Two legs of a motion platform meet the deck at its front. This part joins their yokes to the deck's welded tube grid.

Requirements, measured from the centre of the grid bay, x across and y rearward:
- The bay is 440 mm in x and 460 mm in y, between tubes 60 mm deep. A 4 mm sheet covers it.
- Yoke centres are at x = ±140, y = +90. Each yoke has a 24.95 mm pilot, 6 mm high, and four M12 threads at 92 mm in x and 74 mm in y.
- The yokes come from below. Their screws go in from above, through 30 mm holes in the sheet, and may not stand above the sheet's underside.
- Each leg pushes with up to 20 kN in use and 80 kN at the drive's limit. The push acts at the yoke's joint, 76 mm below the pad's underside. As the platform stands, 0.82 of it goes upward, 0.55 in x toward the other yoke and 0.13 rearward.
- 20 a year.

Two yokes in one bay need a common plate that reaches all four tubes, so the pad fills the bay: 440 x 460 mm of S355, laser cut and welded in. The yoke holes are drilled after welding, because the heat would move them.

The sheet lies directly on top, so the M12 screws are countersunk. Their cones are 6.7 mm deep, and in 20 mm plate 13.3 mm of full hole remains below them. Two 25 mm holes take the yokes' pilots, which carry the sideways force.

Each yoke stands 80 mm from the nearest side tube, and the sideways share of its push acts 86 mm below the pad's middle, which bends the pad the same way. Taken as a strip between the side tubes, less two screw holes, the pad sees 20 kN x (0.82 x 80 mm + 0.55 x 86 mm) / 28 cm³ = 81 MPa in use, and about 320 MPa if both legs push with 80 kN. Other poses add up to 4%.

S235 this thick yields at 225 MPa, so the drive's limit would overload it by over 40%. The pad is therefore of S355, which yields at 345 MPa in 20 mm plate and welds to the tubes with the same wire. In the worst pose the limit brings 335 MPa, which leaves only 3%. The front and rear tubes help, but that case is to be tested.

The part in OpenSCAD (millimetres):

```openscad
// Front pad.

$fn = 96;

HEAD_RADIUS = 680;
HEAD_SPACING = 280;
CLEAR = 13.5;  // M12
SINK = 26.9;  // heads to ISO 10642
DECK_Y = 2200;
TUBE_W = 100;
RIB_LONG = 460;
RIB_PITCH = 540;
PAD_THICK = 20;  // of S355: S235 would yield at the drive's limit
FLANGE_BOLTS = [92, 74];
PILOT_D = 25;
eps = 0.01;

BAY_Y = (TUBE_W - DECK_Y + RIB_LONG + TUBE_W) / 2;  // centre of the front bay
PAD_SIZE = [RIB_PITCH - TUBE_W, RIB_LONG];
YOKE_Y = -HEAD_RADIUS - BAY_Y;  // deck yokes, from the centre of the pad

module grid(spacing) {
    for (x = [-1, 1], y = [-1, 1])
        translate([x * spacing[0] / 2, y * spacing[1] / 2, 0])
            children();
}

module pilot_hole() {
    translate([0, 0, -eps])
        cylinder(h = PAD_THICK + 2 * eps, d = PILOT_D);
}

module screw_hole() {
    sink_depth = (SINK - CLEAR) / 2;  // 90 degree countersink
    translate([0, 0, -eps])
        cylinder(h = PAD_THICK + 2 * eps, d = CLEAR);
    translate([0, 0, PAD_THICK - sink_depth])
        cylinder(h = sink_depth + eps, r1 = CLEAR / 2, r2 = SINK / 2 + eps);
}

// Pilot hole and screw holes of a deck yoke
module yoke_holes() {
    pilot_hole();
    grid(FLANGE_BOLTS) screw_hole();
}

difference() {
    translate([-PAD_SIZE[0] / 2, -PAD_SIZE[1] / 2, 0])
        cube([PAD_SIZE[0], PAD_SIZE[1], PAD_THICK]);
    for (side = [-1, 1])
        translate([side * HEAD_SPACING / 2, YOKE_Y, 0])
            yoke_holes();
}
```
